A granulator's door turns on a long steel rod. The rod must turn and lift with the door, because its lower end works the safety interlock. This lug joins the two at the bottom hinge and rests on the fixed knuckle below; 150 a year.

Datum: the rod's axis and the knuckle's top.
- The rod is 14 in diameter. It is cross-drilled 5 from front to rear, 10 and 30 up, for spring pins 5 x 36.
- The door's steel side face lies 11 to the left of the axis. It is flat from 6 in front of the axis to 12 behind it.
- A fixed wall stands 10 to the right. The door swings 108 degrees, its free edge coming forward.
- The knuckle is a tube 20 outside and 14.5 inside.
- The door weighs about 14 kg and is lifted 25 to open. Someone may heave up on the locked door with 500 N, which passes through the pins.

The wall leaves 10 mm beside the rod's axis, so the eye has a radius of 9.5 and clears it by 0.5. Round a 14.5 bore that leaves only 2.25 mm of metal, too thin to seat a 5 mm pin. The lug therefore has a boss behind the eye, reaching 26.5 from the axis. The pins sit in 19 mm of solid steel there, and their 36 mm length just fills the lug from front to rear. As the door opens, the boss swings away from the wall.

Two pins, 20 apart in a lug 40 high, tie the rod to the door in turning and lifting. A heave of 500 N puts 250 N on each, which is little for a 5 mm pin.

The left side is flat and is welded to the door's side. The underside is the bearing face on the knuckle.

At 150 a year the lug is milled from a block of S235, which welds well. The bore and the cross holes are drilled.

CAD program (FreeCAD, mm):

```python
"""Lower door lug."""

import FreeCAD as App
import Part
from FreeCAD import Vector
from math import acos, atan2, cos, degrees, hypot, radians, sin

BACK = Vector(0, 1, 0)


def polar(r, angle, about=(0, 0)):
    return Vector(about[0] + r * cos(radians(angle)), about[1] + r * sin(radians(angle)), 0)


DOOR_HALF = 219
DOOR_PIVOT = (230, 8)
KNUCKLE_D = 20
KNUCKLE_BORE, ROD_PIN, ROD_PIN_LENGTH, LUG_PIN_Z = 14.5, 5, 36, (10, 30)
LUG_R = KNUCKLE_D / 2 - 0.5
LOWER_LUG = 40
height = LOWER_LUG
pins = LUG_PIN_Z

r, (x, y), back = LUG_R, (DOOR_HALF - DOOR_PIVOT[0], 5.5), ROD_PIN_LENGTH - LUG_R
tangent = degrees(atan2(y, x) - acos(r / hypot(x, y)))
corner = 5

eye = Part.Arc(polar(r, -tangent), polar(r, -tangent / 2), Vector(r, 0, 0))
# a boss behind the eye seats the pins
right = Part.Arc(
    Vector(r, back - corner, 0),
    polar(corner, 45, (r - corner, back - corner)),
    Vector(r - corner, back, 0),
)
left = Part.Arc(
    Vector(x + corner, back, 0),
    polar(corner, 135, (x + corner, back - corner)),
    Vector(x, back - corner, 0),
)
outline = Part.Wire([
    eye.toShape(),
    Part.makeLine(Vector(r, 0, 0), Vector(r, back - corner, 0)),
    right.toShape(),
    Part.makeLine(Vector(r - corner, back, 0), Vector(x + corner, back, 0)),
    left.toShape(),
    Part.makeLine(Vector(x, back - corner, 0), Vector(x, -y, 0)),
    Part.makeLine(Vector(x, -y, 0), polar(r, -tangent)),
])
part = Part.Face(outline).extrude(Vector(0, 0, height))

part = part.cut(Part.makeCylinder(KNUCKLE_BORE / 2, height))
for z in pins:
    part = part.cut(Part.makeCylinder(ROD_PIN / 2, KNUCKLE_D + back, Vector(0, -KNUCKLE_D, z), BACK))

result = part
Part.show(result)
```
